Design the cover that closes a greased thrust bearing in a turning housing. Heights are from the small end of the housing's conical seat.

- Housing: 39.9 mm bore below the datum; a cone at 30° to the axis opens to 40.9 H7, which ends at +4 mm.
- Above +4 mm a 0.7 mm wire clip secures the cover. Its pull-out eye, 3.5 mm wide, hangs 2.5 mm down, centred 17.8 mm from the axis.
- Bearing ring: 39 mm flange with its top at −6.45 mm, and a 35 mm step above it. Keep it captive with 0.1 to 0.3 mm of play.
- An O-ring 35 × 1.5 on that step needs about 13% squeeze.
- Grease enters from one side at −0.9 mm, at about 3 bar, and must reach the flange all round without escaping upwards.
- A 20 mm rod passes through and doesn't turn with the housing.
- Seal drag must not turn the cover.
- 240 a year.

The cover has to seat, seal and spread grease in a narrow ring of space. It is turned from C45 tube and blackened.

Its rim is 40.95 mm, 0.05 mm tight in the housing, so seal drag can't turn it. The cone sets its height. From there a skirt reaches 6.3 mm down and stops 0.15 mm above the flange. The 36 mm bore clears the rod by 8 mm all round, and the ring's 35 mm step by 0.5 mm.

A 37.6 mm gland in the skirt's end leaves 1.3 mm for the 1.5 mm cord, which is the 13% squeeze. Its wall is 0.8 mm, and a short cone leads the O-ring in.

Outside, the top 3.5 mm of the skirt is cut to 38 mm. This gallery takes the grease round, and a 0.35 mm gap past the 39.2 mm skirt lets it down. The notch for the eye is 4 mm wide, 3 mm deep and closed at the back, so grease can't escape there.

The model, in CadQuery:

```python
"""Cover."""

import cadquery as cq
from math import radians, tan

FINE_EDGE = 0.3
LAND_D, SEAT_ANGLE = 40.9, 30  # H7, holds the cover; the cone under it seats the cover and leads the bearing in
CHAMBER_D = 39.9
GLAND_D, GLAND_L, GLAND_LEAD = 37.6, 1.7, 0.25
COVER_D, COVER_BORE, COVER_H = LAND_D + 0.05, 36, 4  # pressed in, so that the seal's drag doesn't turn it
SKIRT_D, SKIRT_L = 39.2, 6.3  # grease runs down round the skirt
GALLERY_D, GALLERY_W = 38, 3.5  # takes the grease from the nipple all round
NOTCH_W, NOTCH_DEPTH, NOTCH_R = 4, 3, 17.6  # closed at the back, so that no grease gets out here
SEAT_SLOPE = tan(radians(SEAT_ANGLE))
COVER_CONE_L = (COVER_D - CHAMBER_D) / 2 / SEAT_SLOPE
GLAND_LEAD_L = GLAND_LEAD / SEAT_SLOPE

profile = [
    (SKIRT_D / 2, -SKIRT_L),
    (SKIRT_D / 2, -GALLERY_W),
    (GALLERY_D / 2, -GALLERY_W),
    (GALLERY_D / 2, 0),
    (CHAMBER_D / 2, 0),
    (COVER_D / 2, COVER_CONE_L),
    (COVER_D / 2, COVER_H),
    (COVER_BORE / 2 + FINE_EDGE, COVER_H),
    (COVER_BORE / 2, COVER_H - FINE_EDGE),
    # gland of the seal, and its lead-in
    (COVER_BORE / 2, -SKIRT_L + GLAND_L),
    (GLAND_D / 2, -SKIRT_L + GLAND_L),
    (GLAND_D / 2, -SKIRT_L + GLAND_LEAD_L),
    (GLAND_D / 2 + GLAND_LEAD, -SKIRT_L),
]
cover = cq.Workplane("XZ").polyline(profile).close().revolve(360, (0, 0), (0, 1))

# notch for the clip's eye
notch = cq.Workplane("XY", origin=(0, NOTCH_R, COVER_H - NOTCH_DEPTH + NOTCH_W / 2))
cover = cover.cut(notch.circle(NOTCH_W / 2).extrude(NOTCH_DEPTH)).cut(notch.sphere(NOTCH_W / 2))

result = cover
```
